- Air chamber of a soft finger, worked at 2.5 bar and at most 3 bar. It rounds out at each grip and must spring flat again.
- Datum: the hub's face, with the finger running outward from it.
- Around it, rubber is cast later: 20 wide, flat on the back, half-elliptical below, and only 8.5 deep at its waists. At least 0.8 mm of it must cover the chamber's back.
- Thread, 0.6 x 0.3 when flattened, is wound round it in both hands at 3 mm pitch and must not slip. A cloth strip 8 x 0.3 lies under the thread on the lower side, round the far end and 12 mm back.
- A rigid spigot, 15.6 x 3.8, enters from -7 to 7 mm. It has two barbed ridges, 16.1 x 4.3 at their crests, which begin at -3 and 2 mm and taper toward its inner end. Twine ties the chamber to it over the first 3 mm.
- The far end must not leak, and must lie within 112 mm of the hub.
- 60 pieces a year.

A seam at the far end is the likeliest leak, so the chamber is moulded in one piece, closed at its nose, round a steel blade. The bore is straight, so the blade draws out through the mouth. Platinum silicone of Shore 30 A is soft enough to round out and springs back.

The outside is 18 × 6.2 mm. A plain rectangle of that size would break through the finger's lower corners at the waists, so the section narrows to an 8 mm keel, where the cloth lies. The wall is 1.3 mm, which leaves a bore of 15.4 × 3.6 mm, 0.1 mm tight on the spigot all round and 0.35 mm on the crests of its ridges.

Moulded grooves 0.3 mm deep hold the thread in place and leave 1.0 mm of rubber. The cloth's channel is 0.6 mm deep, so the thread can cross over it, and leaves 0.7 mm. The neck is recessed for the twine. The nose is 4.7 mm of solid rubber under the cloth, rounded so that the cloth can fold round it.

The model, in CadQuery:

```python
"""Bladder. Platinum silicone, Shore 30 A, moulded closed at its nose, with a channel for the spine and grooves for the thread."""

import math
import cadquery as cq

FINGER_WIDTH = 20
PADS = 5
PITCH = 21
PAD_DEPTH = 12
TIP_CENTRE = PADS * PITCH
FINGER_LENGTH = TIP_CENTRE + FINGER_WIDTH / 2
ROOT_LENGTH = 3  # in the socket
COVER = 0.8  # of rubber over the winding
BLADDER_WIDTH = 18
BLADDER_HEIGHT = 6.2
BLADDER_WALL = 1.3  # with the grooves for the thread
CORNER_R = 2.2
NECK = 3  # of the bladder, bare behind the finger's root; the tie lies in it
COLLAR = 1  # close turns that start the winding
HITCHES = 4  # end the winding
HITCH_WIDTH = 1
SOLID_END = 4  # by which the nose is thicker than the wall
SPINE_WIDTH = 8
SPINE_RETURN = 12  # its end comes round the nose and runs back under the winding
FABRIC = 0.3
CORD_DEPTH = 0.3  # the thread, flattened in its groove
CORD_WIDTH = 0.6
CORD_PITCH = 3
CORD_STARTS = 3  # of each hand
CORD_TURNS = 34  # of each hand
CORD_LEAD = CORD_STARTS * CORD_PITCH
MOUTH = -ROOT_LENGTH - COLLAR - NECK
CORD_END = CORD_TURNS * CORD_PITCH - ROOT_LENGTH
NOSE = CORD_END + HITCHES * HITCH_WIDTH  # where the bladder rounds off
BORE_DEPTH = COVER + BLADDER_HEIGHT / 2

# centres of the section's corners
TOP, BOTTOM = -COVER - CORNER_R, CORNER_R - COVER - BLADDER_HEIGHT
BACK, KEEL = BLADDER_WIDTH / 2 - CORNER_R, SPINE_WIDTH / 2


def bladder_bar(start, end, inset=0):
    """The bladder's outside from start to end, or what lies so far within it."""
    return (
        cq.Workplane("YZ", origin=(start, 0, 0))
        .polyline([(-KEEL, BOTTOM), (KEEL, BOTTOM), (BACK, TOP), (-BACK, TOP)])
        .close()
        .offset2D(CORNER_R - inset)
        .extrude(end - start)
    )


def draw_flank(plane, inset):
    """The part of the section that lies beyond the spine."""
    r = CORNER_R - inset
    angle = math.atan2(KEEL - BACK, TOP - BOTTOM)
    dx, dy = r * math.cos(angle), r * math.sin(angle)
    return (
        plane.moveTo(KEEL, TOP + r)
        .lineTo(BACK, TOP + r)
        .tangentArcPoint((BACK + dx, TOP + dy), relative=False)
        .lineTo(KEEL + dx, BOTTOM + dy)
        .tangentArcPoint((KEEL, BOTTOM - r), relative=False)
        .close()
    )


def bladder_body(start, nose, inset=0):
    """The same with a closed end: at nose, the section's flank turns round both corners and runs across."""
    corner = draw_flank(cq.Workplane("YZ", origin=(nose, 0, 0)), inset).revolve(90, (KEEL, 0), (KEEL, -1))
    front = draw_flank(cq.Workplane("XZ", origin=(nose - KEEL, KEEL, 0)), inset).extrude(SPINE_WIDTH)
    return bladder_bar(start, nose, inset).union(front).union(corner).union(corner.mirror("XZ"))


def mandrel():
    """The bladder's room: the steel blade on which it is moulded, wound and cast in."""
    return bladder_body(MOUTH, NOSE - SOLID_END, BLADDER_WALL)


def spine_layer(outer, inner):
    """What lies between two depths along the spine's way: up the keel, round the nose and a little way back."""
    way = (
        cq.Workplane("XZ")
        .polyline([(MOUTH, -PAD_DEPTH), (FINGER_LENGTH, -PAD_DEPTH), (FINGER_LENGTH, 0), (NOSE - SPINE_RETURN, 0),
                   (NOSE - SPINE_RETURN, -BORE_DEPTH), (MOUTH, -BORE_DEPTH)])
        .close()
        .extrude(SPINE_WIDTH / 2, both=True)
    )
    return bladder_body(MOUTH, NOSE, outer).cut(bladder_body(MOUTH, NOSE, inner)).intersect(way)


def cord_pattern():
    """Where thread lies, as seen from the back and drawn through the finger: both hands of the winding, and a band at each end."""
    slant = math.degrees(math.atan2(CORD_LEAD / 2, BLADDER_WIDTH))
    pattern = cq.Sketch()
    for first, angle in ((CORD_LEAD / 4 - CORD_PITCH, -slant), (-CORD_LEAD / 4, slant)):
        turns = [(first - ROOT_LENGTH + i * CORD_PITCH, 0) for i in range(CORD_TURNS + 2)]
        pattern = pattern.push(turns).rect(CORD_WIDTH, FINGER_WIDTH, angle=angle).reset()
    pattern = (
        pattern.push([(NOSE + FINGER_WIDTH / 2, 0)])
        .rect(FINGER_WIDTH, 2 * FINGER_WIDTH, mode="s")
        .reset()
        .push([(MOUTH + (NECK + COLLAR) / 2, 0)])
        .rect(NECK + COLLAR, FINGER_WIDTH)
        .reset()
        .push([((CORD_END + NOSE) / 2, 0)])
        .rect(NOSE - CORD_END, FINGER_WIDTH)
        .reset()
        .clean()
    )
    return cq.Workplane("XY").placeSketch(pattern).extrude(-PAD_DEPTH)


grooves = cord_pattern().cut(bladder_bar(MOUTH, NOSE, CORD_DEPTH))
bladder = (
    bladder_body(MOUTH, NOSE)
    .cut(mandrel())
    .cut(spine_layer(-CORD_DEPTH, CORD_DEPTH + FABRIC))
    .cut(grooves)
)

result = bladder
```
